This is the middle housing section of a small servo motor; it holds the wound stator, takes its 0.36 N m reaction and 24 W of heat, and keeps out hose spray. Measured from the rear joint face on the axis, the stator stack is 36.74 mm across and runs from 2.9 to 21.1 mm, with a tab 2 mm wide reaching 1.1 mm back from it and out to 18 mm radius at 45°; the stator goes in from the front, and its rear winding end, 34.24 mm across over the tape, must pass right through and stand out behind the rear joint face; the front joint face is at 23 mm, and a bell enters each end with a spigot 36.75 mm across and 1.5 mm long. Two M3 tie screws pass at 22.5 mm radius, at 45° and 225°, two M4 screws with 7 mm heads must slide past outside at 23 mm radius, at 135° and 315°, the section must stay within 42 mm square, and 10,000 are needed a year.

Everything outside runs straight from end to end, so I saw the frame from a 6063-T6 extrusion, which also conducts heat well. The section is 40 mm square, with two corners scooped 7.5 mm deep; they clear the M4 heads by about 0.25 mm.

Both ends are bored to 36.8 mm. That leaves 0.03 mm a side for adhesive round the stack and 0.025 mm a side for sealant on the spigots. Between the bores a ledge keeps a 35 mm opening from 1.7 to 2.9 mm; the stack stops on it. A 2.2 mm notch in the ledge takes the tab and sets the stator's angle.

The wall is 1.6 mm at the flats but only 0.83 mm at the scoops. A groove for even a 1 mm O-ring would leave only about 0.1 mm there, so the spigot bores stay plain and unbroken for liquid sealant. The tie screws have 3.4 mm clearance holes. Paint covers the outside; bore and ends stay bare for bonding and earthing.

The part in CadQuery (millimetres):

```python
"""Stator frame. A length of extrusion, bored for the stack and both spigots; the ledge keeps the bore of the extrusion."""

import math
import cadquery as cq

SIDE, CORNER_R = 40, 2
SCOOP, LOBE_R = 7.5, 1  # two corners are scooped out for the heads of the mounting screws
FRAME_H = 23
TIE_PCD = 45
TIE_ANGLE = 45
TIE_HOLE = 3.4
LEAD_IN = 0.3
FRAME_BORE = 36.8
LEDGE_BORE, LEDGE_Z, STACK_SEAT_Z = 35, 1.7, 2.9  # the stack stops on a ledge in the frame, just past the rear spigot
SLOT_R = 0.2
TAB_W = 2
TAB_H = 1
TAB_PLAY = 0.2
RIM_D = 34


def polar(radius, angle):
    return radius * math.cos(math.radians(angle)), radius * math.sin(math.radians(angle))


TIES = [polar(TIE_PCD / 2, TIE_ANGLE + turn) for turn in (0, 180)]


def body_outline():
    """The square section with two scooped corners."""
    return (
        cq.Sketch()
        .rect(SIDE, SIDE)
        .push([(SIDE / 2, -SIDE / 2), (-SIDE / 2, SIDE / 2)])
        .rect(2 * SCOOP, 2 * SCOOP, mode="s")
        .reset()
        .vertices()
        .filter(lambda v: max(abs(v.X), abs(v.Y)) < SIDE / 2 - 0.01)
        .fillet(SCOOP / 2)
        .reset()
        .vertices()
        .filter(lambda v: v.X * v.Y > 0)
        .fillet(CORNER_R)
        .reset()
        .vertices()
        .filter(lambda v: v.X * v.Y < 0 and max(abs(v.X), abs(v.Y)) > SIDE / 2 - 0.01)
        .fillet(LOBE_R)
        .reset()
    )


def tab_notch():
    """The notch in the frame's ledge for the stator's tab; it stops short of the bore."""
    return (
        cq.Sketch()
        .push([polar(RIM_D / 2, TIE_ANGLE)])
        .rect(2 * (TAB_H + TAB_PLAY), TAB_W + TAB_PLAY, TIE_ANGLE)
        .reset()
        .vertices()
        .fillet(SLOT_R)
        .reset()
    )


body, notch = body_outline(), tab_notch()
frame = (
    cq.Workplane("XY")
    .placeSketch(body)
    .extrude(FRAME_H)
    .faces(">Z")
    .workplane(origin=(0, 0, FRAME_H))
    .cboreHole(LEDGE_BORE, FRAME_BORE, FRAME_H - STACK_SEAT_Z)
    .cut(cq.Workplane("XY").circle(FRAME_BORE / 2).extrude(LEDGE_Z))
)
frame = frame.faces("<Z or >Z").edges(cq.selectors.RadiusNthSelector(-1)).chamfer(LEAD_IN)
frame = frame.cut(cq.Workplane("XY").placeSketch(notch).extrude(FRAME_H))
frame = frame.cut(cq.Workplane("XY").pushPoints(TIES).circle(TIE_HOLE / 2).extrude(FRAME_H))

result = frame
```
